The polished stainless cover of a robot's carriage has an opening in its flat back, 210 mm wide and 260 mm high with 20 mm corner radii, through which fitters reach a 750 W motor and cable ends. This part closes it from outside and must let the motor's heat out while keeping fingers away. M4 nuts are fixed in the cover at the corners of a 228 × 278 mm rectangle about the opening's middle. The hall is at up to 40 °C with oil mist; 150 pieces a year.

Fitters will take this off often, so it is one flat sheet on four screws, with nothing to hook in. Nothing holds the screws in the sheet: they come right out, and fitters must keep them from dropping into the machine or getting lost. It is 1.5 mm stainless 304, laser-cut and polished to match the cover.

At 246 × 296 mm it laps the opening by 18 mm all round. The screw holes lie in the middle of that lap, 9 mm from the edge. Corners have 8 mm radii, so that they do not catch hands.

Eight slots, each 150 × 5 mm at 12 mm pitch, give about 60 cm² of vent. They sit in the upper half, 70 mm above the middle, where the warm air collects. At 5 mm wide they keep a finger out, but not oil mist. Whether the vent is enough at 40 °C has to be measured on a running motor.

CAD program (CadQuery, mm):

```python
"""Hood hatch. Its slots vent the traverse motor.

It is drawn in its place on the robot, with z upward: the opening's middle lies at x = -104, z = 630, and the cover's outer face at y = 332.
"""

import cadquery as cq

CLEARANCE = {3: 3.4, 4: 4.5, 5: 5.5, 6: 6.6, 8: 9, 10: 11, 16: 18}
HOOD_Y1 = 332
HOOD_T = 1.5
HATCH = dict(x=-104, z=630, w=210, h=260, lap=18)  # in the hood's back, to the motor and the chains' ends

w, h, lap = HATCH["w"], HATCH["h"], HATCH["lap"]

# The workplane's normal is -y, so the sheet's thickness runs in its negative direction
hatch = (
    cq.Workplane("XZ", origin=(HATCH["x"], HOOD_Y1, HATCH["z"]))
    .rect(w + 2 * lap, h + 2 * lap)
    .extrude(-HOOD_T)
    .edges("|Y")
    .fillet(8)
    # Clearance holes for the M4 button screws
    .rarray(w + lap, h + lap, 2, 2)
    .hole(CLEARANCE[4])
    # Vent slots
    .center(0, 70)
    .rarray(1, 12, 1, 8)
    .slot2D(150, 5)
    .cutBlind(-HOOD_T)
)

result = hatch
```
